Two carbon brushes in a 24 V motor need guiding onto the commutator. Datum: the flat seat that the part lies on, at the motor's axis; the brushes lie along x.

- Commutator: 23 mm across, 5,050 rpm.
- Brushes: 6 wide, 8 high. New, their backs are 20.5 from the axis. Springs 5.5 across and 7.1 long push from behind. Each brush wears by 5, and the lead on its -y side, above z = 6, must follow.
- Two M3 screws at radius 25.5, at 60 and 240 degrees; two M4 tie bolts pass at 90 and 270.
- Motor leads come through the seat at x = -16.5, y = -14, in a 7 mm hole.
- A motor protector, 15 x 5, and a capacitor, 7.2 x 3.5, need a flat place on the -y side.
- Room: a 60.4 mm bore, up to z = 14.5. A flat cover goes on top.
- Surges of 47 A, hot, carbon dust. 8,000 a year.

The part insulates, sits near hot brushes and has many small walls, so it is moulded in flame-retardant PBT with 30 per cent glass. A disc, 59 mm across and 2 mm thick, carries everything. Its 25 mm bore clears the commutator by 1 mm. Two channels, 6.2 mm wide at the foot, guide the brushes, and walls up to z = 10.2 leave 0.2 mm over a brush once the cover is on. Each channel is closed 27.6 mm from the axis, which gives the spring its 7.1 mm. On the -y side the wall reaches only z = 6 from the bore out to a radius of about 22 mm, so the lead travels inward with its brush. Bosses as high as the walls surround the M3 holes, so the screws clamp the cover without bending it. The rest of the disc stays flat for protector and capacitor. Walls are 1.4 to 2 mm thick at the foot, with 0.65 degrees of draft.

The part in FreeCAD (millimetres):

```python
"""Brush holder."""

import math
import FreeCAD as App
import Part
from FreeCAD import Vector


def polar(radius, angle, centre=(0, 0)):
    return (centre[0] + radius * math.cos(math.radians(angle)), centre[1] + radius * math.sin(math.radians(angle)))


MOULD_WALL = 2
MOULD_DRAFT = 0.65
TIE_R = 25.5
TIE_HOLE = 4.5
TIES, HOLDER_SCREWS = [polar(TIE_R, a) for a in (90, 270)], [polar(TIE_R, a) for a in (60, 240)]
LEAD_HOLES = [(-16.5, -14)]
LEAD_HOLE_D = 7
HOLDER_D = 59
HOLDER_BORE = 25
HOLDER_H = 10.2
HOLDER_WALL = 1.6
BRUSH_END = 27.6
BRUSH_W = 6
LEAD_SLOT_END = 22
LEAD_SLOT_Z = 6


def rounds(places, d, z0, z1):
    """Plain holes."""
    return [Part.makeCylinder(d / 2, abs(z1 - z0), Vector(x, y, min(z0, z1))) for x, y in places]


def cones(places, d0, z0, d1, z1):
    (low_z, low_d), (high_z, high_d) = sorted([(z0, d0), (z1, d1)])
    return [Part.makeCone(low_d / 2, high_d / 2, high_z - low_z, Vector(x, y, low_z)) for x, y in places]


def bosses(places, d, tip, root, draft):
    """Drafted bosses, or cored holes: d across at the tip, and growing toward the root."""
    return cones(places, d, tip, d + 2 * abs(root - tip) * math.tan(math.radians(draft)), root)


def ribs(lines, z0, z1, width, draft):
    """Upright ribs along the lines, narrowing by the draft from z0 to z1."""
    solids = []
    height = z1 - z0
    inset = height * math.tan(math.radians(draft))
    for a, b in lines:
        x, y = math.hypot(b[0] - a[0], b[1] - a[1]) / 2, width / 2
        # A wedge narrows along its own y, so it is stood up before it is turned to its line
        rib = Part.makeWedge(-x, 0, -y, -y + inset, -x + inset, x, height, y, y - inset, x - inset)
        angle = math.degrees(math.atan2(b[1] - a[1], b[0] - a[0]))
        rib.Placement = App.Placement(
            Vector((a[0] + b[0]) / 2, (a[1] + b[1]) / 2, z0),
            App.Rotation(Vector(0, 0, 1), angle) * App.Rotation(Vector(1, 0, 0), 90),
        )
        solids.append(rib)
    return solids


def brush_disc(height):
    """The disc with its bore and tie holes."""
    disc = Part.makeCylinder(HOLDER_D / 2, height)
    return disc.cut(rounds([(0, 0)], HOLDER_BORE, 0, height) + rounds(TIES, TIE_HOLE, 0, height))


side = BRUSH_W / 2 + 0.1 + HOLDER_WALL / 2
holder = brush_disc(MOULD_WALL)
holder = holder.cut(rounds(LEAD_HOLES, LEAD_HOLE_D, 0, MOULD_WALL))
# Two channels; on the leads' side the wall is low all the way to the bore, so that a lead follows its brush as it wears
walls = [((s * a, y), (s * (BRUSH_END + 1), y)) for s in (1, -1) for a, y in ((HOLDER_BORE / 2, side), (LEAD_SLOT_END, -side))]
low_walls = [((s * HOLDER_BORE / 2, -side), (s * (LEAD_SLOT_END + 1), -side)) for s in (1, -1)]
ends = [((s * (BRUSH_END + 0.7), -side), (s * (BRUSH_END + 0.7), side)) for s in (1, -1)]
holder = holder.multiFuse(
    ribs(low_walls, MOULD_WALL - 0.5, LEAD_SLOT_Z, HOLDER_WALL, MOULD_DRAFT)
    + ribs(walls, MOULD_WALL - 0.5, HOLDER_H, HOLDER_WALL, MOULD_DRAFT)
    + ribs(ends, MOULD_WALL - 0.5, HOLDER_H, 1.4, MOULD_DRAFT)
    + bosses(HOLDER_SCREWS, 6.5, HOLDER_H, MOULD_WALL, MOULD_DRAFT)
).removeSplitter()
holder = holder.cut(bosses(HOLDER_SCREWS, 3.4, 0, HOLDER_H, MOULD_DRAFT))

result = holder.removeSplitter()
Part.show(result)
```
